A toy dinosaur's tail has a white lower shell and needs a red upper part that runs on to form the tip, 100,000 a year. Measure y rearward from the tail's pivot and z from the floor. The lower shell's top edge rises from z 130 at y -14 to z 152 at y 86 and z 154 at y 148, where the shell ends; the tip should reach y 180. The shell is about 11 mm wide at y 55 and 6 mm at y 135. Three 2.6 × 8 mm screws come up from below through seats at y 38, z 136.5, y 86, z 146.5 and y 110, z 152. Each seat has a 5.6 mm recess, 1 mm deep. Expect drops onto the tip, and children who carry the toy by its tail.

The tip takes the knocks, so I make it part of this piece and leave it solid. There is no seam in the last 30 mm, and no hollow behind about y 136. It ends bluntly: 3 mm from its end it is still about 3 mm wide and 6 mm high, and it rounds off from there. Further forward the ridge is a shell with walls of about 1.8 mm, which keeps its weight down.

The seam is solvent-cemented from y -14 to y 148, save 4 mm either side of each screw, because the three screws alone would leave that shell too weak for drops onto the tip. Behind the last screw, at y 110, nothing else ties it to the lower shell, so an upward knock on the tip would bend the ridge alone. At y 115 its section modulus is about 55 mm³ and the lever is 65 mm: 35 N would give 35 × 65 / 55 = 41 MPa, about where ABS yields, and a drop can give more. Cement behind the last screw alone would not do: at y 30 the two shells, free to slide on each other, have only some 135 mm³ between them, and the same knock gives 35 × 150 / 135 = 39 MPa. Cemented all along, they bend as one tube of some 200 mm³ at y 115 and 280 mm³ at y 30, and the knock gives 11 and 19 MPa. The lower shell is ABS too, so one cement suits both. It is a bodied one, which fills any small gap that the bosses leave in the seam, and the screws clamp the joint while it sets, with a clip at y 135 to press the end that they don't reach. It is kept off the bosses, since solvent can crack them round the screws. The last boss runs into both side walls, which is why the seam stays dry beside the screws. There the two shells bend singly over 8 mm, which adds at most 35 × 4 / 55 = 2.5 MPa. A drop test must still prove the tip.

It is injection moulded in red ABS, parted along the seam and round the tip's widest line. The solid part is up to 6 mm thick, so the gate goes there and the tip is packed until it sets. Fed through the 1.8 mm walls, it would sink and hold voids. Three 5.4 mm bosses hang below the seam into the recesses of the lower shell. They locate the ridge lengthwise and sideways before any screw is in. Their 2.1 mm pilot holes are 7.2 mm deep, while an 8 mm screw through a 1.8 mm seat needs 6.2. All the screws enter from below, so the red surface has no holes.

CAD program (CadQuery, mm):

```python
"""Tail ridge."""

import math
import cadquery as cq

DRAFT = 0.7
PILOT_D = 2.1
BOSS_D = 5.4
TAIL = ((-14, 0.8, 129, 132, 130.5, 2, 2), (-14, 4.5, 124.5, 135, 130.5, 2.4, 2.2), (-5, 6.5, 122, 137.5, 132.5, 2.6, 2.2),
        (8, 6.5, 122, 140, 135, 2.6, 2.2), (28, 5.5, 125, 144, 139.5, 2.6, 2.1), (55, 5.5, 131, 149.5, 145.5, 2.6, 2.1),
        (85, 5, 138, 156.5, 151.5, 2.6, 2.1), (105, 4.5, 142.5, 162.5, 152.5, 2.6, 2.2), (135, 3, 150, 164.5, 155, 2.6, 2.4),
        (162, 2, 156, 166, 160.5, 2.4, 2.4), (180, 1.8, 160, 166, 163, 2.2, 2.2), (180, 0.5, 162, 164, 163, 2, 2))
TAIL_ROOM = ((-12, 0.8, 129, 132, 130.5, 2, 2), (-12, 2.8, 126, 133.5, 130.5, 2.4, 2.2), (-4, 4.7, 124, 135.8, 132.5, 2.6, 2.2),
             (8, 4.7, 124, 138.2, 135, 2.6, 2.2), (28, 3.7, 127, 142.2, 139.5, 2.6, 2.1), (55, 3.7, 133, 147.7, 145.5, 2.6, 2.1),
             (85, 3.2, 140, 154.7, 151.5, 2.6, 2.1), (105, 2.7, 144.5, 160.5, 152.5, 2.6, 2.2), (122, 1.9, 149, 161.5, 153, 2.6, 2.4),
             (136, 1.2, 152, 161, 153.5, 2.4, 2.4))
TAIL_SEAM = ((-30, 127), (86, 152), (148, 154.2), (149, 146), (200, 146))  # solvent-cemented from y -14 to y 148, save 4 mm either side of each screw
TAIL_SCREWS = ((38, 136.5), (86, 146.5), (110, 152))
LENGTHWISE = cq.Location(cq.Plane((0, 0, 0), (-1, 0, 0), (0, 1, 0)))  # lays the tail's rows along y


def blend(rows, u):
    """The row at u on the smooth curve (a cubic B-spline) that the rows steer."""
    ends = [[2 * a - b for a, b in zip(*pair)] for pair in (rows[:2], rows[:-3:-1])]
    rows, k = [ends[0], *rows, ends[1]], min(max(int(u), 0), len(rows) - 2)
    t = u - k
    shares = ((1 - t) ** 3, 3 * t ** 3 - 6 * t * t + 4, -3 * t ** 3 + 3 * t * t + 3 * t + 1, t ** 3)
    return [sum(s * v for s, v in zip(shares, column)) / 6 for column in zip(*rows[k:k + 4])]


def spot(row, angle):
    """The point of a row's outline at that angle."""
    z, x1, y0, y1, ym, before, behind = row
    c, s = math.cos(angle), math.sin(angle)
    n = before if s < 0 else behind
    r = (abs(c) ** n + abs(s) ** n) ** (-1 / n)
    return x1 * c * r, ym + (ym - y0 if s < 0 else y1 - ym) * s * r, z


def spread(marks, steps, count):
    """count + 1 values from the first mark to the last, at even shares of the steps between the marks."""
    run = [0]
    for step in steps:
        run.append(run[-1] + step)
    values = []
    for k in range(count + 1):
        s = run[-1] * k / count
        i = min(sum(r <= s for r in run), len(steps)) - 1
        values.append(marks[i] + (marks[i + 1] - marks[i]) * (s - run[i]) / steps[i])
    return values


def net(rows, start=20):
    """Rings of points over a skin, closer together where it bends."""
    marks = [k / 10 for k in range(10 * len(rows) - 9)]
    lines = [[cq.Vector(spot(blend(rows, u), q * math.pi / 2)) for u in marks] for q in range(4)]
    moves = [[b - a for a, b in zip(line, line[1:])] for line in lines]
    steps = [sum(m[k].Length + 0.15 * math.degrees(m[k].getAngle(m[max(k - 1, 0)])) for m in moves)
             for k in range(len(marks) - 1)]
    turns, rings = [math.radians(start + k) for k in range(361)], []
    for u in spread(marks, steps, 3 * len(rows)):
        row = blend(rows, u)
        fine = [spot(row, a) for a in turns]
        angles = spread(turns, [math.dist(a, b) ** 0.5 for a, b in zip(fine, fine[1:])], 36)[:-1]
        rings.append([cq.Vector(spot(row, a)) for a in angles])
    return rings


def skin(rows):
    """The solid lofted through rows."""
    return cq.Solid.makeLoft([
        cq.Wire.assembleEdges([cq.Edge.makeSpline(ring, periodic=True, parameters=list(range(len(ring) + 1)))])
        for ring in net(rows)
    ])


def peg(start, d, length, draft=DRAFT):
    """A round post or hole, d across at its start, that widens upward by the draft."""
    return cq.Solid.makeCone(d / 2, d / 2 + length * math.tan(math.radians(draft)), length, cq.Vector(*start))


below_seam = (
    cq.Workplane("YZ", origin=(-20, 0, 0))
    .polyline([*TAIL_SEAM, (TAIL_SEAM[-1][0], 100), (TAIL_SEAM[0][0], 100)])
    .close()
    .extrude(40)
    .edges(cq.selectors.NearestToPointSelector((0, 86, 152)))
    .fillet(60)
)
tail_joints = [(0, *at) for at in TAIL_SCREWS]

room = cq.Workplane(obj=skin(TAIL_ROOM).moved(LENGTHWISE)).union(below_seam)
for joint in tail_joints:
    room = room.cut(cq.Workplane(obj=peg(joint, BOSS_D, 20)))

ridge = cq.Workplane(obj=skin(TAIL).moved(LENGTHWISE)).cut(room)
for joint in tail_joints:
    ridge = ridge.cut(cq.Workplane(obj=peg(joint, PILOT_D, 7.2, -0.5)))

result = ridge
```
